This shaft takes the last axis's drive from its motor through the whole forearm. Take the motor's flange face as zero.

The motor shaft is 14 mm in diameter and 30 long, with a 5 mm key from 6 to 26. At the far end a splined stub (17 teeth, module 0.5, 25°, 9.5 over the tips) reaches from 490 to 504. It arrives blind when the wrist is pushed on. The shaft runs inside a tube of 22 mm bore, from 15 to 513, which turns at another speed and must not be touched. The motor's spigot, 60 mm in diameter, stands 3 mm out from the flange; between it and the tube there is a free space of 60 mm diameter. Peak torque 1.1 N m, up to 5,300 rpm, reversing constantly, so no play at the motor. Greased and dry of coolant. We build 1,200 robots a year, one shaft each.

Over half a metre at 5,300 rpm, whirling matters more than torque. A tube of 20 mm outside and 8 mm bore, held at its ends 0.48 m apart, whirls at about 11,000 rpm, twice the running speed, and still clears the surrounding tube by 1 mm. Drawn C45 tube comes at that size, so the outside stays as drawn and only the ends are worked.

The motor end is bored to 14 mm, 27 deep. A slot 5 mm wide and 24 long slides over the key and also lets a clamp collar draw the end shut on the shaft, which removes the play.

At the other end the 8 mm bore is the spline's inner diameter. The teeth are slotted one after another, up to a 10 mm relief that frees the tool; a broach could not pass on through the 8 mm bore behind it. The mouth opens in a cone to 14 mm, so the 9.5 mm stub finds its way in unseen.

CAD program (build123d, mm):

```python
"""Centre shaft. z runs along it, away from the motor, whose flange face is at z = -150."""

import math
from bisect import bisect
from collections import namedtuple
from build123d import *

Seat = namedtuple("Seat", "plane d depth stock lead cored at", defaults=(0, 0, 0, [(0, 0)]))  # round face or bore
Recess = namedtuple("Recess", "plane length width radius depth stock at", defaults=(0, [(0, 0)]))  # flat, pocket or keyseat
Drilled = namedtuple("Drilled", "plane at d depth")
Sunk = namedtuple("Sunk", "plane at d stock")  # counterbore or spot face; the plane is its floor
Tapped = namedtuple("Tapped", "plane at d depth run_out fine", defaults=(4, 0))  # run_out: pitches of pilot hole under the thread; fine: its pitch, if not coarse
Groove = namedtuple("Groove", "plane d width depth")  # ring groove in a face
Track = namedtuple("Track", "plane r width depth half stock", defaults=(0,))  # arc slot, so many degrees to each side of the plane's first direction
Notch = namedtuple("Notch", "plane length depth")  # V groove of 90 degrees along the plane's first direction
Relief = namedtuple("Relief", "plane length radius")  # ball-ended groove along the plane's first direction; the ball's centre runs on the plane
Journal = namedtuple("Journal", "plane d depth cast lead")  # round spigot
Turned = namedtuple("Turned", "outside inside lead grooves reliefs", defaults=([], 0.5, [], []))  # steps (diameter, from, to) along z; reliefs: grooves in the bore
Motor = namedtuple("Motor", "side length spigot circle screw hole flange shaft reach key sockets")
PITCH = {3: 0.5, 4: 0.7, 5: 0.8, 6: 1, 8: 1.25, 10: 1.5, 12: 1.75, 20: 2.5}
CLEAR = {3: 3.4, 4: 4.5, 5: 5.5, 6: 6.6, 8: 9, 10: 11, 20: 22}
SLIP = 0.04
PRESS = 0.01
PX = (1, 0, 0)
PY = (0, 1, 0)
PZ = (0, 0, 1)
MZ = (0, 0, -1)


def on(normal, x=0, y=0, z=0):
    """A plane through a point. Its first direction is +x, or +y if it faces along x."""
    return Plane((x, y, z), PY if normal[0] else PX, normal)


def polar(r, angle):
    return (r * math.cos(math.radians(angle)), r * math.sin(math.radians(angle)))


def ring(circle, count, start=0):
    return [polar(circle / 2, start + 360 * k / count) for k in range(count)]


def corners(length, width):
    return [(i * length / 2, j * width / 2) for i, j in ((1, 1), (-1, 1), (-1, -1), (1, -1))]


WRIST_MOTOR = Motor(70, 186, 60, 75, 5, 5.8, 8, 14, 30, 5, (150, 150))
WAVE_INPUT_AT = 33.5
WAVE_INPUT_RING = 35.5
A4_SEAT = 455
A4_INPUT = A4_SEAT - WAVE_INPUT_AT
SPLINE_MODULE = 0.5
SPLINE_ANGLE = 25
SPLINES = {"A4": (77, 403, 413, 0.15), "A5": (47, 375, 392, 0.05), "A6": (17, 340, 354, 0.03)}  # teeth, from, to, play
SPLINE_TIP, SPLINE_BORE, SPLINE_NECK, SPLINE_RELIEF = ({a: SPLINE_MODULE * (s[0] + more) for a, s in SPLINES.items()} for more in (2, -1, -3, 3))
CENTRE_SHAFT = Turned([(20, -146, 360)], [(WRIST_MOTOR.shaft - PRESS, -146, -119), ((WRIST_MOTOR.shaft - PRESS, SPLINE_BORE["A6"]), -119, -117.9), (SPLINE_BORE["A6"], -117.9, 356), ((SPLINE_BORE["A6"], 14), 356, 360)],
                      reliefs=[(SPLINE_RELIEF["A6"], 337, 340)])
TUBE_FLAT = on(PX, 19.2, 0, -94)  # on another tube, not on this shaft
INPUT_FIX = ring(WAVE_INPUT_RING, 6, 30)


def spun(points, plane=Plane.XY):
    """An outline of (radius, height) points, revolved about the plane's normal."""
    with BuildPart() as part:
        with BuildSketch(Plane.XZ):
            with BuildLine():
                Polyline(*points, close=True)
            make_face()
        revolve(axis=Axis.Z)
    return plane.location * part.part


def dome(points, plane):
    """The same, closed to the axis at both ends."""
    return spun([(0, points[0][1]), *points, (0, points[-1][1])], plane)


def outline(points, plane=Plane.XY, radius=0):
    with BuildSketch(plane) as sketch:
        with BuildLine():
            Polyline(*points, close=True)
        make_face()
        if radius:
            fillet(sketch.vertices(), radius)
    return sketch.sketch


def room_of(cut):
    """The metal that one machined feature takes away."""
    p = cut.plane
    if isinstance(cut, Journal):
        r, far = cut.d / 2, cut.cast / 2 + 2
        return [spun([(r - cut.lead, 0), (r, -cut.lead), (r, -cut.depth), (far, -cut.depth), (far, 0)], p)]
    if isinstance(cut, Groove):
        return [spun([(cut.d / 2 + x, y - cut.depth / 2) for x, y in corners(cut.width, cut.depth)], p)]
    if isinstance(cut, Track):
        with BuildPart() as slot:
            with BuildSketch(p.offset(-cut.depth)):
                SlotArc(Edge.make_three_point_arc(*(polar(cut.r, a) for a in (-cut.half, 0, cut.half))), cut.width)
            extrude(amount=cut.depth + cut.stock, dir=p.z_dir)
        return slot.solids()
    if isinstance(cut, Notch):
        vee = [(0, -cut.depth), (2 * cut.depth, cut.depth), (-2 * cut.depth, cut.depth)]
        return [Solid.extrude(outline(vee, Plane(p.origin - p.x_dir * cut.length / 2, p.y_dir, p.x_dir)).face(), p.x_dir * cut.length)]
    if isinstance(cut, Relief):
        with BuildPart() as groove:
            with BuildSketch():
                SlotCenterToCenter(cut.length, 2 * cut.radius)
                split(bisect_by=Plane.XZ)
            revolve(axis=Axis.X, revolution_arc=180)
        return [p.location * groove.solid()]
    places = [p.shift_origin(p.from_local_coords((*at, 0))) for at in cut.at]
    if isinstance(cut, Recess):
        with BuildPart() as pocket:
            with BuildSketch(*(q.offset(-cut.depth) for q in places)):
                if 2 * cut.radius < cut.width:
                    RectangleRounded(cut.length, cut.width, cut.radius)
                else:
                    SlotOverall(cut.length, cut.width)
            extrude(amount=cut.depth + cut.stock)
        return pocket.solids()
    r = cut.d / 2
    if isinstance(cut, Seat) and cut.lead:
        steps = [(r, -cut.depth), (r, -cut.lead), (r + cut.lead, 0)] + [(r + cut.lead, cut.stock)] * bool(cut.stock)
    elif isinstance(cut, Tapped):
        pitch = cut.fine or PITCH[cut.d]
        pilot = r - pitch / 2
        steps = [(pilot, -cut.depth - cut.run_out * pitch), (pilot, -cut.depth), (r, -cut.depth), (r, 0)]
    else:
        steps = [(r, -getattr(cut, "depth", 0)), (r, getattr(cut, "stock", 0))]
    tool = dome(steps, Plane.XY)
    return [q.location * tool for q in places]


def machine(cuts):
    """Cuts the listed features from the part being built."""
    add([room for cut in cuts.values() for room in room_of(cut)], mode=Mode.SUBTRACT, clean=False)


def contour(steps, lead, side):
    """(radius, z) along turned steps, with a chamfer on each standing corner. side: 1 outside, -1 inside."""
    ends = [[(d / 2, z) for d, z in zip(s[0] if isinstance(s[0], tuple) else (s[0], s[0]), s[1:])] for s in steps]
    points = []
    for k, ((r0, z0), (r1, z1)) in enumerate(ends):
        rise = side * (r0 - ends[k - 1][1][0]) if k else 2 * lead
        fall = side * (r1 - ends[k + 1][0][0]) if k + 1 < len(ends) else 2 * lead
        a, b = (min(lead, step / 2) if step > 0.1 else 0 for step in (rise, fall))
        points += [(r0 - side * a, z0), (r0, z0 + a)] if a else [(r0, z0)]
        points += [(r1, z1 - b), (r1 - side * b, z1)] if b else [(r1, z1)]
    return list(dict.fromkeys(points))


def turned(piece):
    """The solid of revolution of a Turned list."""
    outside, inside = contour(piece.outside, piece.lead, 1), contour(piece.inside, piece.lead, -1)
    for points, grooves in ((outside, piece.grooves), (inside, piece.reliefs)):
        for d, low, high in grooves:
            k = bisect([z for _, z in points], low)
            points[k:k] = [(points[k][0], low), (d / 2, low), (d / 2, high), (points[k][0], high)]
            points[:] = [p for p in points if points.count(p) == 1]  # a groove at a shoulder runs on down its face
    if not inside:
        return dome(outside, Plane.XY)
    if inside[0][1] > outside[0][1]:
        inside = [(0, outside[0][1]), (0, inside[0][1]), (inside[1][0], inside[0][1]), *inside[2:]]
    return spun([*outside, *inside[::-1]])


def drive_slot(d, bore, width, end, reach):
    """An open slot through one wall of a tube's end, which slides over a key."""
    return Recess(Plane((d / 2, 0, end), PZ, PX), 2 * reach, width + SLIP, (width + SLIP) / 2, (d - bore) / 2 + 0.6, 1)


def finished(blank, *cuts):
    """A casting or turned blank with its milled and drilled features."""
    with BuildPart() as part:
        add(blank)
        for listed in cuts:
            machine(listed)
    return part.part


SLOTS = {
    "outer_tube": {"flat": Recess(TUBE_FLAT, 24, 8, 3, 0, 1)},
    "centre_shaft": {"motor key slot": drive_slot(20, WRIST_MOTOR.shaft, WRIST_MOTOR.key, CENTRE_SHAFT.outside[0][1], 24)},
    "a4_coupling": {"screw seats": Sunk(on(MZ, z=A4_INPUT - 4), INPUT_FIX, 6, A4_INPUT - 404),
                    "holes": Drilled(on(MZ, z=A4_INPUT - 4), INPUT_FIX, CLEAR[3], 4)}}


def spline_flanks(axis, hub):
    """Three points of each involute flank, in turn round a shaft's teeth or a hub's hole."""
    teeth, _, _, play = SPLINES[axis]
    pitch, angle = SPLINE_MODULE * teeth / 2, math.radians(SPLINE_ANGLE)
    flank = []
    for rise in (-0.55, 0.3, 1.2) if hub else (-1.25, 0, 1.05):
        r = pitch + rise * SPLINE_MODULE
        roll = math.acos(min(pitch * math.cos(angle) / r, 1))
        flank.append((r, math.degrees((math.pi * SPLINE_MODULE / 2 - play * (not hub)) / 2 / pitch + math.tan(angle) - angle - math.tan(roll) + roll)))
    return [[polar(r, 360 * k / teeth + side * half) for r, half in flank[::-side]] for k in range(teeth) for side in (-1, 1)]


def splined(piece, axis):
    """A turned piece with its spline: in the bore if that has a relief, else outside."""
    hub = bool(piece.reliefs)
    low, high = spline_span(piece) if hub else SPLINES[axis][1:3]
    flanks = spline_flanks(axis, hub)
    with BuildPart() as part:
        add(turned(piece))
        with BuildSketch(Plane.XY.offset(low)):
            if not hub:
                Circle(SPLINE_TIP[axis])
            with BuildLine():
                for before, flank in zip([flanks[-1], *flanks], flanks):
                    Line(before[-1], flank[0])
                    ThreePointArc(*flank)
            make_face(mode=Mode.ADD if hub else Mode.SUBTRACT)
        extrude(amount=high - low, dir=PZ, mode=Mode.SUBTRACT)
    return part.part


def spline_span(piece):
    """From the middle of a hub's relief to its mouth."""
    middle = sum(piece.reliefs[0][1:]) / 2
    mouth = next(step for step in (piece.inside[0], piece.inside[-1]) if isinstance(step[0], tuple))
    return min(middle, mouth[1]), max(middle, mouth[2])


result = finished(splined(CENTRE_SHAFT, 'A6'), SLOTS['centre_shaft'])
```
